A navigation lidar on a truck's pole must be set exactly level. Its platform stands on three studs, and this piece carries them on the pole's cross beam. Datum: the lead's axis; x points to the rider.

- Beam: rectangular steel tube, 70 mm wide, running along x under the piece. It has a 25 mm hole for leads at the datum, and M6 threads in its 4 mm wall at x −40 and 44, each at ±22 mm.
- Studs: M6, at (−55, −63), (65, −45) and (65, 45). They must stand upright and firm, and be replaceable.
- The platform above weighs a few kilograms with its lidar, and starts 45 mm above the beam.
- A camera bracket on the beam begins at x 80.
- Vibration from floor joints; 200 a year.

The studs stand up to 28 mm outside the beam, so they need a plate that overhangs it. An 8 mm plate of S235, laser-cut and 150 mm square, reaches all three and stops 5 mm short of the camera bracket.

The load is small; the thickness serves the threads. Each stud has 8 mm of M6 thread in the plate, more than its own diameter, where the beam's wall offers only 4 mm. That guides it upright, but the thread has some play, and the stud has no shoulder to tighten against. Medium thread-locker fills the play and holds the stud under vibration, and it can still be screwed out.

Four 6.6 mm holes take the screws into the beam. They sit 84 mm apart lengthwise and 44 across, almost as wide as the tube's flat top allows, so the plate can't rock. The screw heads lie under the platform, where 37 mm are free.

A 25 mm hole at the datum continues the beam's own, so the leads pass straight up. The corners have R3.

The part in OpenSCAD (millimetres):

```openscad
// Head plate. The lead's axis, the brief's datum, stands at x = 68, y = 0; the face on the beam is z = 0.

$fn = 96;

PLATE = 8;
CLEAR_6 = 6.6;
BEAM_SCREWS = [[28, 22], [112, 22]];
HEAD_X = 68;
HEAD_PLATE = 150;
STUDS = [[13, -63], [133, -45], [133, 45]];
HEAD_WAY = [68, 0];
SIDES = [-1, 1];  // near, far
eps = 0.01;

module oblong(w, h, r, at = [0, 0]) {
    translate(at)
        offset(r) offset(delta = -r)
            square([w, h], center = true);
}

// Each spot and its mirror image.
function across(spots) = [for (p = spots, s = SIDES) [p[0], s * p[1]]];

// Holes through the plate.
module drill(d, spots) {
    for (p = spots)
        translate([p[0], p[1], -eps])
            cylinder(d = d, h = PLATE + 2 * eps);
}

module head_square() {
    oblong(HEAD_PLATE, HEAD_PLATE, 3, [HEAD_X, 0]);
}

difference() {
    linear_extrude(PLATE) head_square();
    drill(25, [HEAD_WAY]);
    drill(CLEAR_6, across(BEAM_SCREWS));
    drill(6, STUDS);
}
```
